This case joins a planetary gearhead's front flange to its motor, 74 mm apart, holds the ring gear between them and keeps the grease in. Measured from its front face, a 59 mm spigot with an O-ring enters by 6 mm, the ring gear, 62.05 mm outside and 19.5 mm long, starts at 43 mm, and the motor's 62 mm spigot, also with an O-ring, enters the last 6 mm. The ring gear has two blind holes for 4 mm dowels, at 58.5 mm, in one side and the top. Four M4 screws from the front flange end in the case at 19 mm sideways and 30 mm up or down from the axis, and four more pass through to the motor at 30 and 19 mm. M5 heads of 8.5 mm on a 58 mm square must stay reachable at the front corners, within a 70 mm square. The ring gear reacts 27 N m at peak; output is 80 a year.

Square bar of 6061 suits 80 a year: milling gives the corners, and one boring set-up puts both seats on one axis, which the gears need.

The bore is 59 mm for 43 mm, then 62 mm to the rear. The step between them is the ring gear's axial stop. The ring is shrunk in, and two 4 mm dowels, in reamed holes from one side and the top, secure it. If they carried everything, each would take 27/(2 × 0.031) = 435 N, or 35 MPa in shear.

Each corner is cut back by 11 mm, which clears the M5 heads by 0.3 mm at its rounded inner corner. The long screws' 5.5 mm holes then fit in the thick parts beside the corners, with about 1.8 mm to the 62 mm bore and 2.2 mm to the outside. They stay outside the O-rings, so grease can't reach them. Both mouths have 30 degree leads, so that the O-rings slide in uncut.

The part in CadQuery (millimetres):

```python
"""Gear case."""

import math
import cadquery as cq

X_GEARHEAD = 98
X_MOTOR = 180
PRESS = 0.03  # comes off the dowels' holes
PITCH = {4: 0.7}
TAP_DRILL = {4: 3.3}
DRILL_POINT = 118
RAMP = 0.5
FRAME, FRAME_RELIEF, FRAME_RELIEF_R, FRAME_EDGE_R = 70, 11, 6, 1.5
END_PLATE = 8
FRAME_SEAT = 62
FRAME_REGISTER = 59
TIE, TIE_ACROSS, TIE_BORE = (19, 30), (30, 19), 5.5  # screws along the frame's walls, and the holes that the long ones pass
CASE_LEAD_ANGLE = 30  # leads the O-rings on the two spigots into the case
X_GEARS = 149
RING_PIN = 4
X_RING_PINS = 164.5


def corners(x, y):
    return [(x, y), (-x, y), (-x, -y), (x, -y)]


def frame(long):
    """The square frame with a relief for a mounting screw in each corner."""
    inner = FRAME / 2 - FRAME_RELIEF
    relief_corners = cq.selectors.BoxSelector((-inner - 1, -inner - 1, -1), (inner + 1, inner + 1, long + 1))
    return (
        cq.Workplane("XY")
        .rect(FRAME, 2 * inner)
        .extrude(long)
        .union(cq.Workplane("XY").rect(2 * inner, FRAME).extrude(long))
        .faces("<X or >X or <Y or >Y")
        .edges("|Z")
        .fillet(FRAME_EDGE_R)
        .edges("|Z")
        .edges(relief_corners)
        .fillet(FRAME_RELIEF_R)
    )


def tapped(points, size, depth):
    """Tapped holes up from z = 0, each with its tap drill's point."""
    r = TAP_DRILL[size] / 2
    drilled = depth + round(3 * PITCH[size], 1)
    point = r / math.tan(math.radians(DRILL_POINT / 2))
    hole = (
        cq.Workplane("XZ")
        .polyline([(0, 0), (size / 2, 0), (size / 2, depth), (r, depth), (r, drilled), (0, drilled + point)])
        .close()
        .revolve(360, (0, 0), (0, 1))
        .val()
    )
    return cq.Workplane("XY").pushPoints(points).eachpoint(lambda loc: hole.moved(loc))


def tie_holes(z, depth):
    """The holes for four long screws, drilled from one end."""
    return cq.Workplane("XY", origin=(0, 0, z)).pushPoints(corners(*TIE_ACROSS)).circle(TIE_BORE / 2).extrude(depth)


X_CASE = X_GEARHEAD + END_PLATE
CASE_LONG = X_MOTOR - X_CASE
CASE_FLOOR = X_GEARS - X_CASE
CASE_LEAD = RAMP / math.tan(math.radians(CASE_LEAD_ANGLE))

bores = (
    cq.Workplane("XZ")
    .polyline(
        [
            (0, 0),
            (FRAME_REGISTER / 2 + RAMP, 0),
            (FRAME_REGISTER / 2, CASE_LEAD),
            (FRAME_REGISTER / 2, CASE_FLOOR),
            (FRAME_SEAT / 2, CASE_FLOOR),
            (FRAME_SEAT / 2, CASE_LONG - CASE_LEAD),
            (FRAME_SEAT / 2 + RAMP, CASE_LONG),
            (0, CASE_LONG),
        ]
    )
    .close()
    .revolve(360, (0, 0), (0, 1))
)

# the two dowels come in above the grease: from the +x side, and from the top, +y
pin_r = (RING_PIN - PRESS) / 2
pin_deep = (FRAME - FRAME_SEAT) / 2 + 1
pin_z = X_RING_PINS - X_CASE
side_pin = cq.Workplane("YZ", origin=(FRAME / 2, 0, pin_z)).circle(pin_r).extrude(-pin_deep)
top_pin = cq.Workplane("XZ", origin=(0, FRAME / 2, pin_z)).circle(pin_r).extrude(pin_deep)

case = (
    frame(CASE_LONG)
    .cut(bores)
    .cut(tapped(corners(*TIE), 4, 11))
    .cut(side_pin)
    .cut(top_pin)
    .cut(tie_holes(0, CASE_LONG / 2))
    .cut(tie_holes(CASE_LONG, -CASE_LONG / 2), clean=False)
)

result = case
```
